On this drone a satellite receiver with a compass stands on a thin mast. The part asked for joins the mast's foot to a post on the airframe.

- Mast: plain aluminium rod, 4 mm in diameter, upright and permanently fixed in the part.
- Post: flat top of 12 × 14 mm, with a central bore 8 mm in diameter and 9 mm deep.
- An M3 set screw enters that bore from the side, 4 mm below the top.
- The mast has to lift off for repair and go back with the same compass heading.
- A knock of 10 N at the receiver, 120 mm above the post's top, must do no harm.
- Nothing magnetic. 100 a year.

The part mustn't be magnetic, and the shape is round, so I turn it from 6061 and mill one flat.

Below, a spigot 7.96 mm in diameter and 8 mm long slips into the post's bore. The flat on it lies 3.4 mm from the axis and covers the lowest 6 mm, so the set screw lands on it. The flat is about 4 mm wide, and the screw bearing on it brings the heading back each time.

A 12 mm shoulder, as wide as the post's narrow side, stops the part and steadies it. The knock gives 10 × 120 = 1,200 N mm at the spigot's root, about 24 MPa.

Above, the rod is bonded 16 mm deep, four diameters, in a 4.1 mm bore. The outside tapers to 7 mm at the top, 20 mm above the shoulder, which still leaves 1.45 mm of wall.

CAD program (FreeCAD, mm):

```python
"""Mast socket."""

import FreeCAD as App
import Part
from FreeCAD import Vector

LEAD_IN = 0.3
BOND = 0.1  # on the diameter of a bonded seat
MAST_D = 4
MAST_SPIGOT = 8
MAST_SOCKET_H = 20
MAST_SEATING = 16
MAST_FLAT, MAST_FLAT_L = 3.4, 6  # the set screw bears on it, and keeps the compass's heading


def bore(diameter, depth, top):
    """A flat-bottomed hole, down from the given place."""
    return Part.makeCylinder(diameter / 2, depth, top - Vector(0, 0, depth))


SPIGOT_R, SPIGOT_L = MAST_SPIGOT / 2 - 0.02, 8

lead_in = Part.makeCone(SPIGOT_R - LEAD_IN, SPIGOT_R, LEAD_IN, Vector(0, 0, -SPIGOT_L))
spigot = Part.makeCylinder(SPIGOT_R, SPIGOT_L - LEAD_IN, Vector(0, 0, LEAD_IN - SPIGOT_L))
body = Part.makeCylinder(6, 9)
taper = Part.makeCone(6, 3.5, MAST_SOCKET_H - 9, Vector(0, 0, 9))
socket = lead_in.multiFuse([spigot, body, taper]).removeSplitter()

socket = socket.cut(bore(MAST_D + BOND, MAST_SEATING, Vector(0, 0, MAST_SOCKET_H)))
flat = Part.makeBox(MAST_SPIGOT, MAST_SPIGOT, MAST_FLAT_L, Vector(-MAST_SPIGOT / 2, MAST_FLAT, -SPIGOT_L))
socket = socket.cut(flat)

result = socket
Part.show(result)
```
